We need the part that closes the gear case of a conveyor drive and carries the inner output bearing. Measure from the case's seat face, on the output axis, outward positive.

- Case: 79 mm bore, 13 mm deep, in an 81 mm square seat; M5 threads at ±33 by ±33 mm.
- Ball bearing: 62 mm outside, from −0.5 to 15.5 mm, then a 1 mm shim and a 62 mm bore circlip. A 62 x 7 mm rubber cap closes the end.
- The case's side face is at 26 mm; nothing may stand beyond it.

The bearing brings up to 2.9 kN across the axis (1.2 from the chain, 1.7 from the teeth) and 0.7 kN outward. Oil stands inside to just above the axis; outside there is dust and water. The cover must come off again for service. Quantity: 20,000 a year.

The bearing must run true to a bore in another part, so spigot, seat and bearing bore are turned in one chucking on an A380 die casting. The 78.94 mm spigot has 0.06 mm of play in the case.

An O-ring seals on the spigot, not under the flange. Its groove leaves 1.55 mm for a 2 mm cord, a squeeze of about 22 % that doesn't depend on how hard the screws are tightened.

The outward thrust goes from the bearing through shim and circlip into the boss, and on to four corner screws: 0.7 / 4 = 0.18 kN each. The boss is 72 mm across at its foot, which leaves about 3 mm of metal outside the 65 mm circlip groove. It ends 0.5 mm below the case's side face.

The square flange lies in its seat with only 0.3 mm round it, so there is no edge to pry. Two M4 threads let screws push the cover off.

The part in CadQuery (millimetres):

```python
"""Gear cover."""

from math import radians, tan
import cadquery as cq

DRAFT, STOCK = 1.5, 0.6  # on castings
K7 = 0.01
SPIGOT_PLAY = 0.06
LEAD = 0.4  # 30 degree lead-in of bearing and seal bores
FACE_Y = 52
FLOOR_Y = 26
OUT_BORE = 62
COVER_BORE = 79
COVER_SEAT = 81
COVER_HOLES = [(u, v) for u in (-33, 33) for v in (-33, 33)]
JACK_HOLES = [(36, 24), (-36, -24)]  # M4, to push the cover off
OUT_CLIP_Y = 42.5


def turned(points):
    """A section of (radius, z) points, revolved about z."""
    return cq.Workplane("XZ").polyline(points).close().revolve(360, (0, 0, 0), (0, 1, 0))


CIRCLIP_GROOVE = (65, 2.15)  # DIN 472: diameter, width

COVER_T, COVER_SPIGOT, COVER_TOP = 4, 9, FACE_Y - FLOOR_Y - 0.5
O_GROOVE = (37.95, -6.3, -3.5)  # floor radius and flanks

r, bore, (floor, low, high) = (COVER_BORE - SPIGOT_PLAY) / 2, (OUT_BORE - K7) / 2, O_GROOVE

# Flange, drafted from the casting's face, which lies STOCK below the machined one
inset = STOCK * tan(radians(3))
side = COVER_SEAT - 0.6 - 2 * inset
outline = cq.Sketch().rect(side, side).vertices().fillet(8 - inset)
flange = cq.Workplane("XY").placeSketch(outline).extrude(COVER_T, taper=3)

# Spigot with its O-ring groove, and the drafted boss
core = turned([
    (0, -COVER_SPIGOT), (r - 0.6, -COVER_SPIGOT), (r, 1 - COVER_SPIGOT),
    (r, low), (floor, low), (floor, high), (r, high), (r, 0),
    (36, 0), (36 - COVER_TOP * tan(radians(DRAFT)), COVER_TOP), (0, COVER_TOP),
])
cover = flange.union(core)
cover = cover.edges("%CIRCLE").filter(
    lambda e: e.radius() > 30 and abs(e.Center().z - COVER_T) < 0.1
).fillet(1.5)

# Cast pocket in the spigot
pocket = turned([(0, -11), (34.5 + 10 * tan(radians(3)), -11), (34.5, -1), (0, -1)])
pocket = pocket.faces(">Z").edges().fillet(1.5)

# Bearing bore with its lead-in, circlip groove and flared mouth
clip_r, clip_width = CIRCLIP_GROOVE[0] / 2, CIRCLIP_GROOVE[1]
clip_z = OUT_CLIP_Y - FLOOR_Y
mouth = (OUT_BORE + 1.5) / 2
bearing_bore = turned([
    (0, -2), (bore + LEAD, -2), (bore + LEAD, -1), (bore, -1 + LEAD / tan(radians(30))),
    (bore, clip_z), (clip_r, clip_z), (clip_r, clip_z + clip_width), (bore, clip_z + clip_width),
    (bore, COVER_TOP - (mouth - bore) / tan(radians(30))), (mouth, COVER_TOP), (0, COVER_TOP),
])
cover = cover.cut(pocket).cut(bearing_bore)

# Screw and jack holes through the flange
result = (
    cover.copyWorkplane(cq.Workplane("XY", origin=(0, 0, COVER_T)))
    .pushPoints(COVER_HOLES).hole(5.5)
    .pushPoints(JACK_HOLES).hole(4)
)
```
